Air at up to 7 bar drives this piston both ways in a 63.5 mm bore, with 116 mm between the end blocks' faces and 85 mm of stroke to be left, and it stops metal to metal on those faces at each end. Each face has a 25.8 mm wide mouth in the middle, from which slots reach out to 44 mm diameter to feed air. The piston sits on a 12.96 mm rod seat, clamped with up to 25 kN between steel sleeves 22 mm across, and carries two U-cups (63.5 × 54 × 4.76), a wear band (63.5 × 60.3 × 6.4) and a 13 × 2 O-ring against leaks along the rod; 2,400 a year.

Face distance less stroke fixes the length at 31 mm. Within it the wear band sits in the middle with a U-cup on each side, one for each direction of pressure, with at least 3 mm of metal beside every groove. The body is 63.1 mm across, so the band does the guiding and aluminium never touches the bore.

A boss 34 mm across and 0.5 mm high on each end does the stopping. It covers the mouth but not the ends of the slots, so air reaches the whole face at once when the piston has to leave.

The O-ring lies in a 16.1 × 2.7 mm recess at the front of the 13 mm bore. What remains there under the sleeve is about 135 mm², so 25 kN presses with 185 MPa, which 6061-T6 bears. Grooves, outside and bore are turned in one chucking, to keep them concentric.

The model, in build123d:

```python
"""Piston. z = 0 is the face toward the rod."""

import math
from build123d import *

STROKE = 85
LEAD_IN = 0.4                         # chamfer at the mouths of holes
DRILL_POINT = 140
BORE = 63.5
TUBE_SHOWN = 110
TUBE_SEAT = 3
TUBE_L = TUBE_SHOWN + 2 * TUBE_SEAT
PISTON_BORE = 13
PISTON_D, PISTON_L = 63.1, TUBE_L - STROKE
PISTON_BOSS_D, PISTON_BOSS, PISTON_EDGE = 34, 0.5, 0.5
CUP_GROOVES, BAND_GROOVE = [(54, 3.5, 5.5), (54, 22, 5.5)], (60.3, 12.25, 6.5)
PISTON_RING_SEAT = (16.1, 2.7)                              # for a 13 x 2 O-ring


def tan(degrees):
    return math.tan(math.radians(degrees))


def outline(corners, plane=Plane.XY):
    """A polygon from corners (x, y) or (x, y, radius)."""
    with BuildSketch(plane) as sketch:
        Polygon(*[corner[:2] for corner in corners], align=None)
        for x, y, *radius in corners:
            if radius and radius[0]:
                fillet(sketch.vertices().sort_by_distance((x, y, 0))[0], radius[0])
    return sketch.sketch


def section(*points):
    """Half section (radius, z) of a round piece."""
    return outline(points, Plane.XZ)


def groove(diameter, start, width, to):
    """Half section of a groove, from its floor to the diameter where it opens."""
    return section((diameter / 2, start), (to / 2, start), (to / 2, start + width), (diameter / 2, start + width))


def hole_tool(*steps, point=True, lead=LEAD_IN):
    """A stepped hole down from z = 0, steps (diameter, depth), with a lead-in and the drill's point."""
    points, top = [(0, 0), (steps[0][0] / 2 + lead, 0)], lead
    for diameter, depth in steps:
        points += [(diameter / 2, -top), (diameter / 2, -depth)]
        top = depth
    with BuildPart() as tool:
        revolve(section(*points, (0, -top - point * steps[-1][0] / 2 / tan(DRILL_POINT / 2))), Axis.Z)
    return tool.part


r, boss = PISTON_D / 2, PISTON_BOSS_D / 2
face = [(0, 0), (boss, 0), (boss + PISTON_BOSS, PISTON_BOSS), (r - PISTON_EDGE, PISTON_BOSS), (r, PISTON_BOSS + PISTON_EDGE)]
with BuildPart() as piston:
    revolve(section(*face, *[(x, PISTON_L - z) for x, z in reversed(face)]), Axis.Z)
    for sizes in (*CUP_GROOVES, BAND_GROOVE):
        revolve(groove(*sizes, BORE), Axis.Z, mode=Mode.SUBTRACT)
    with Locations(Rot(180, 0, 0)):
        add(hole_tool(PISTON_RING_SEAT, (PISTON_BORE, PISTON_L)), mode=Mode.SUBTRACT)

result = piston.part
```
